Please design the side member of the rectangular frame on which a kitchen machine's base box rests. The frame measures 496 × 466 mm outside, and this member forms the 466 mm side. At both corners it meets a front or rear member of 30 × 30 mm section, flush on all faces. A 30 mm square leg stands under each corner, so the legs' centres are 436 mm apart. Three crossbars, also 30 × 30, end on its inner face. Their centre lines lie 88, 315 and 405 mm from the frame's front. The box lies flat on top. Up to 400 N comes down through the crossbars. The frame stands in steam and is wiped wet, so no tube end may lie open to water. The machine has one member on the left and one on the right; at 400 machines we need 800 a year.

The neighbours set a 30 mm square section, so I take S235 tube, 30 × 30 × 1.5. With all 400 N in the middle of the 436 mm span, the moment is 400 × 436 / 4 = 44 N·m. On a section modulus of about 1500 mm³ that is 29 MPa, far below the steel's 235.

Both ends are sawn to 45 degree mitres, which leaves 466 mm outside and 406 mm inside. Welded to its neighbours, a mitred end closes itself, where a square cut would leave one tube open at each corner. The rail is the same from end to end, so one part serves left and right.

With the ends welded shut, hot gas needs a way out. A 4 mm hole in the middle of the underside vents it, and water does not stand there. The rail is powder coated with the finished stand.

CAD program (FreeCAD, mm):

```python
"""Top side rail."""

import FreeCAD as App
import Part
from FreeCAD import Vector

STAND_D = 466
TUBE = 30
TUBE_WALL = 1.5
VENT_D = 4


def square_bar(size, r, start, end):
    """A square bar along X from start to end, its long edges rounded by r."""
    bar = Part.makeBox(end - start, size, size, Vector(start, -size / 2, -size / 2))
    long_edges = [e for e in bar.Edges if e.BoundBox.XLength > (end - start) / 2]
    return bar.makeFillet(r, long_edges)


def square_tube(size, wall, start, end):
    outer = square_bar(size, 2 * wall, start, end)
    inner = square_bar(size - 2 * wall, wall, start, end)
    return outer.cut(inner)


length = STAND_D

rail = square_tube(TUBE, TUBE_WALL, -length / 2, length / 2)

mitres = Part.Face(Part.makePolygon([
    Vector(-length / 2, -TUBE / 2, -TUBE),
    Vector(length / 2, -TUBE / 2, -TUBE),
    Vector(length / 2 - TUBE, TUBE / 2, -TUBE),
    Vector(TUBE - length / 2, TUBE / 2, -TUBE),
    Vector(-length / 2, -TUBE / 2, -TUBE),
]))
rail = rail.common(mitres.extrude(Vector(0, 0, 2 * TUBE)))

vent = Part.makeCylinder(VENT_D / 2, 4 * TUBE_WALL, Vector(0, 0, -TUBE / 2 - 2 * TUBE_WALL))
rail = rail.cut(vent)

result = rail.removeSplitter()
Part.show(result)
```
